- Keeps a wearer's shoe from sliding backward out of its toe strap on an exoskeleton's foot plate.
- Distances count rearward from the ankle axis, on the plate's top face.
- Shoe heels end anywhere from 60 to 80 mm back, depending on the wearer. The stop must be set to them without taking it off.
- Under the heel the plate is a tongue 66 mm wide that ends at 130 mm, with its rear corners rounded to 4 mm. It has two M5 threads at 98 mm, 18 mm either side of its middle. Nothing may overhang the tongue.
- The screws carry 15 mm washers.
- Load: with the leg raised level, about 5 kg of the wearer's leg rests on the stop, 50 N, at up to 40 mm above the plate.
- Gets stepped on and scuffed; 4 a year.

An angle with one bend does this: an upright face behind the heel, and a foot that runs rearward under the screws. I laser-cut it from 3 mm stainless and bend it to a 3 mm inside radius. 6061-T6 aluminium would be likely to crack at a radius that tight.

The face is 40 mm high and as wide as the tongue, 66 mm. At the bend 50 N × 37 mm gives 1,850 / 99 = 19 N/mm², so it can also take a kick.

Two slots, 5.5 mm wide with 20 mm of travel, let the face move from 60 to 80 mm once the screws are loosened. The foot is 50 mm long. At the rearmost setting it ends flush with the tongue, where square corners would overhang the tongue's rounded ones by 1.7 mm. So the foot's two rear corners are rounded to 4 mm as well. The washers stay on flat metal at both ends of the slots, 4.5 mm clear of the bend.

The part in build123d (millimetres):

```python
"""Heel stop. An angle behind the shoe"""

import math
from build123d import *

CLEARANCE = {3: 3.4, 4: 4.5, 5: 5.5, 6: 6.6, 8: 9.0}
HEEL_W = 66
HEEL_STOP_Y, HEEL_STOP_L, HEEL_STOP_H, HEEL_STOP_T, HEEL_STOP_R = 70, 50, 40, 3, 3  # keeps the shoe in its strap
HEEL_SCREWS, HEEL_SCREW_Y, HEEL_TRAVEL = (-18, 18), 98, 20  # slots set it to the shoe's size


def polar(radius, degrees):
    return Vector(radius * math.cos(math.radians(degrees)), radius * math.sin(math.radians(degrees)))


def straights(circles, closed=True):
    """The straight runs (start, end, heading) of a line led anticlockwise round circles (x, y, r); r < 0 is a hollow."""
    runs = []
    for (x1, y1, r1), (x2, y2, r2) in zip(circles, circles[1:] + circles[:1] * closed):
        heading = math.degrees(math.atan2(y2 - y1, x2 - x1) - math.asin((r2 - r1) / math.hypot(x2 - x1, y2 - y1)))
        runs.append((Vector(x1, y1) + polar(r1, heading - 90), Vector(x2, y2) + polar(r2, heading - 90), heading))
    return runs


def turn_between(before, after, radius):
    """Degrees through which the line turns on a circle between two runs."""
    return (after[2] - before[2]) % 360 if radius > 0 else -((before[2] - after[2]) % 360)


def trace(circles, shift=0.0, closed=True):
    """The edges of that line, shifted to its left."""
    runs, edges = straights(circles, closed), []
    for k, (start, end, heading) in enumerate(runs):
        aside = polar(shift, heading + 90)
        edges.append(Edge.make_line(start + aside, end + aside))
        x, y, r = circles[(k + 1) % len(circles)]
        if r:
            turn = turn_between(runs[k], runs[(k + 1) % len(runs)], r)
            edges.append(Edge.make_three_point_arc(*(Vector(x, y) + polar(r - shift, heading - 90 + turn * f) for f in (0, 0.5, 1))))
    return edges


def band(circles, thickness):
    """The edge of a strap whose middle is led round the circles."""
    left, right = (trace(circles, side * thickness / 2, closed=False) for side in (1, -1))
    ends = [Edge.make_line(left[0] @ 0, right[0] @ 0), Edge.make_line(left[-1] @ 1, right[-1] @ 1)]
    return Face(Wire(left + right + ends))


HEEL_BEND = HEEL_STOP_T + HEEL_STOP_R
HEEL_STOP_PATH = [
    (HEEL_STOP_Y + HEEL_STOP_L, HEEL_STOP_T / 2, 0), (HEEL_STOP_Y + HEEL_BEND, HEEL_BEND, HEEL_STOP_T / 2 - HEEL_BEND), (HEEL_STOP_Y + HEEL_STOP_T / 2, HEEL_STOP_H, 0),
]

with BuildPart() as stop:
    extrude(Plane.YZ * band(HEEL_STOP_PATH, HEEL_STOP_T), HEEL_W / 2, both=True)
    fillet(stop.edges().filter_by(Axis.Z).group_by(Axis.Y)[-1], 4)  # like the tongue's corners, which it must not overhang
    with BuildSketch(), Locations(*[(x, HEEL_SCREW_Y) for x in HEEL_SCREWS]):
        SlotCenterToCenter(HEEL_TRAVEL, CLEARANCE[5], rotation=90)
    extrude(amount=HEEL_STOP_T, mode=Mode.SUBTRACT)

result = stop.part
```
